A hopper lets small flat metal parts down into a vibrating chute. This is its front panel: it gives the hopper its shape and hangs it on the machine. Heights are above the bench, in mm.

- Two side sheets follow its edges and run 154 back to a rear panel.
- Contents: at least 3 litres, up to 4 kg, which must slide down by themselves.
- Cross plate in front, flat, from 250 to 346 high: M3 threads 55 each side of the middle at 272, and 95 each side at 330.
- Chute below: 122 wide inside, its sides 198 high. It vibrates and must not be touched, but parts must not jump out between.
- Columns 295 apart.
- No rust, no paint to flake into the parts.
- 200 a year.

Bare stainless sheet neither rusts nor sheds paint. At 1.2 mm it welds easily to the sides, and the flat panel is just laser-cut.

The outline is a funnel: 220 mm wide from a height of 345 down to 290, then narrowing to 52 mm at 192. Each slope is atan(98/84) = 49°, steep enough for flat parts to slide. With 154 mm of depth the hopper holds 3.8 litres.

The mouth hangs 6 mm below the chute's rims, which keeps parts in, and the slopes pass about 23 mm from the rim of each chute side.

Full, the hopper weighs some 5 kg, centred 78 mm behind the panel. That moment of 3.8 N m, over the 58 mm between the rows of screws, puts 66 N on the upper pair. Four M3 screws are ample. Low button heads suit their 3.4 mm holes, since they lie inside among the parts.

CAD program (build123d, mm):

```python
"""Hopper front."""

from collections import namedtuple
from math import radians, sin, tan
from build123d import *

FRONT = (0, -1, 0)
SIDES = (-1, 1)
PITCH = {2: 0.4, 3: 0.5, 4: 0.7, 5: 0.8, 6: 1.0}
CLEARANCE = {2: 2.4, 3: 3.4, 4: 4.5, 5: 5.5, 6: 6.6}  # ISO 273 medium
DRILL_POINT = 118
TAP_RUNOUT = 3
REAM_STOCK = 0.2
REAM_RUNOUT = 0.6
Bore = namedtuple("Bore", "kind at along d depth blind mouth sunk")


def drilled(spots, along, d, depth, blind=False):
    return [Bore("drill", at, along, d, depth, blind, 0, 0) for at in spots]


def cleared(spots, along, size, depth):
    return drilled(spots, along, CLEARANCE[size], depth)


CROSS_Y = 325
CROSS_T = 3
HOPPER_T, HOPPER_Y, HOPPER_WALL = 1.2, (CROSS_Y + CROSS_T, 484), [(26, 192), (110, 290), (110, 345)]
HOPPER_SPOTS = [(s * x, z) for s in SIDES for x, z in ((55, 272), (95, 330))]
HOPPER_HOLES = cleared([(x, HOPPER_Y[0] + HOPPER_T, z) for x, z in HOPPER_SPOTS], FRONT, 3, HOPPER_T)


def outline(points):
    """A face from its corners, (x, y) or (x, y, radius)."""
    spots, ends = [Vector(p[0], p[1]) for p in points], []
    for k, p in enumerate(points):
        here, radius = spots[k], p[2] if len(p) > 2 else 0
        a, b = (spots[k - 1] - here).normalized(), (spots[(k + 1) % len(spots)] - here).normalized()
        half = radians(a.get_angle(b)) / 2
        reach = radius / tan(half)
        ends.append((here + a * reach, here + (a + b).normalized() * (radius / sin(half) - radius) if radius else None, here + b * reach))
    edges = []
    for (start, middle, end), following in zip(ends, ends[1:] + ends[:1]):
        edges += [Edge.make_three_point_arc(start, middle, end)] if middle is not None else []
        edges += [Edge.make_line(end, following[0])] if (end - following[0]).length > 1e-6 else []
    face = Face(Wire(edges))
    return face if face.normal_at().Z > 0 else -face


def pilot(hole):
    """Diameter and depth of the drill that goes first."""
    if hole.kind == "tap":
        return round(hole.d - PITCH[hole.d], 2), hole.depth + TAP_RUNOUT * PITCH[hole.d] * hole.blind
    if hole.kind == "ream":
        return round(hole.d - REAM_STOCK, 1) if hole.d <= 13 else hole.d - 0.25, hole.depth + REAM_RUNOUT * hole.blind
    return hole.d, hole.depth


def bore(holes):
    """Cuts a table of holes into the part being built."""
    cutters = []
    for hole in holes:
        r, (first, deep) = hole.d / 2, pilot(hole)
        side = [(hole.mouth / 2, 0), *([(hole.mouth / 2, hole.sunk), (r, hole.sunk)] if hole.sunk else [(r, hole.mouth / 2 - r)])] if hole.mouth else [(r, 0)]
        side += [(r, hole.depth)] + ([(first / 2, hole.depth), (first / 2, deep)] if deep > hole.depth else [])
        tip = deep + first / 2 / tan(radians(DRILL_POINT / 2)) * hole.blind
        section = Face(Wire.make_polygon([(x, 0, z) for x, z in [(0, 0), *side, (0, tip)]]))
        cutters.append(Plane(hole.at, z_dir=hole.along) * Solid.revolve(section, 360, Axis.Z))
    add(cutters, mode=Mode.SUBTRACT)


y = HOPPER_Y[0]
holes = HOPPER_HOLES

with BuildPart() as part:
    with BuildSketch(Plane.XZ.offset(-y)):
        add(outline(HOPPER_WALL + [(-x, z) for x, z in HOPPER_WALL[::-1]]))
    extrude(amount=-HOPPER_T)
    if holes:
        bore(holes)

result = part.part
```
